A lift motor of a small aircraft, giving up to about 170 N of thrust and 4.8 N m of torque on full packs, has to be held on a clamp at the end of its boom, with its speed controller hanging below. From the motor's axis, with x pointing away from the boom, the motor's base has four M4 threads on a 40 mm circle, and a 16 mm shaft retainer turns just above the mounting face; the clamp's ears lie below, with 3.4 mm holes at x −25 and −37, y ±23, and the controller's lugs have holes for M3 at x 20, y ±30. Three 4 mm motor leads rise near x 30, cooling air must pass up to the motor, the opening in the boom's skin is 97.4 mm wide, the motor's bell, 95 mm wide, covers the top, and 480 are needed a year.

All the interfaces lie in two parallel planes, so a flat disc does the job: 3 mm aluminium 6061-T6, cut by laser and tumbled. At 96.4 mm across it fills the skin's opening with 0.5 mm to spare all round.

The bell hides the top, where no nut could be held. The six M3 holes for clamp and controller are therefore tapped in the plate, and every screw goes in from below. The motor's own holes are plain, 4.5 mm.

Thrust bends the plate most at the front pair of clamp screws: 170 N × 25 mm = 4,250 N mm. About 76 mm of width remains there, or 115 mm³, so the mean stress is 37 MPa. Close to the ears it will be a few times that, still below the alloy's 275 MPa.

An 18 mm hole clears the retainer, a 26 × 10 slot passes the leads, and two 28 × 11 slots let the air through.

CAD program (CadQuery, mm):

```python
"""Motor plate."""

import math
import cadquery as cq

PLATE_D = 96.4
PLATE_T = 3
CLAMP_X = -31
CLAMP_SCREW_Y = 23
CLAMP_SCREWS = [(CLAMP_X + x, side * CLAMP_SCREW_Y) for x in (6, -6) for side in (1, -1)]
CONTROLLER_X = 20
CONTROLLER_LUG_Y = 30
LEAD_SLOT_X = 31
PLATE_THREADS = [*CLAMP_SCREWS, (CONTROLLER_X, CONTROLLER_LUG_Y), (CONTROLLER_X, -CONTROLLER_LUG_Y)]
LIFT_MOTOR_BOLTS = 40


def bolt_circle(d, count=4, start=45):
    return [(d / 2 * math.cos(math.radians(start + 360 * k / count)), d / 2 * math.sin(math.radians(start + 360 * k / count))) for k in range(count)]


plate = (
    cq.Workplane("XY")
    .circle(PLATE_D / 2)
    .circle(9)
    .extrude(PLATE_T)
    .faces(">Z")
    .workplane(origin=(0, 0, 0))
    .pushPoints(bolt_circle(LIFT_MOTOR_BOLTS))  # the motor's four M4
    .hole(4.5)
    .pushPoints(PLATE_THREADS)
    .hole(3)  # M3
    .pushPoints([(LEAD_SLOT_X, 0)])
    .slot2D(26, 10, 90)
    .cutThruAll()
    .pushPoints([(-6, 36), (-6, -36)])
    .slot2D(28, 11)
    .cutThruAll()  # cooling air
)

result = plate
```
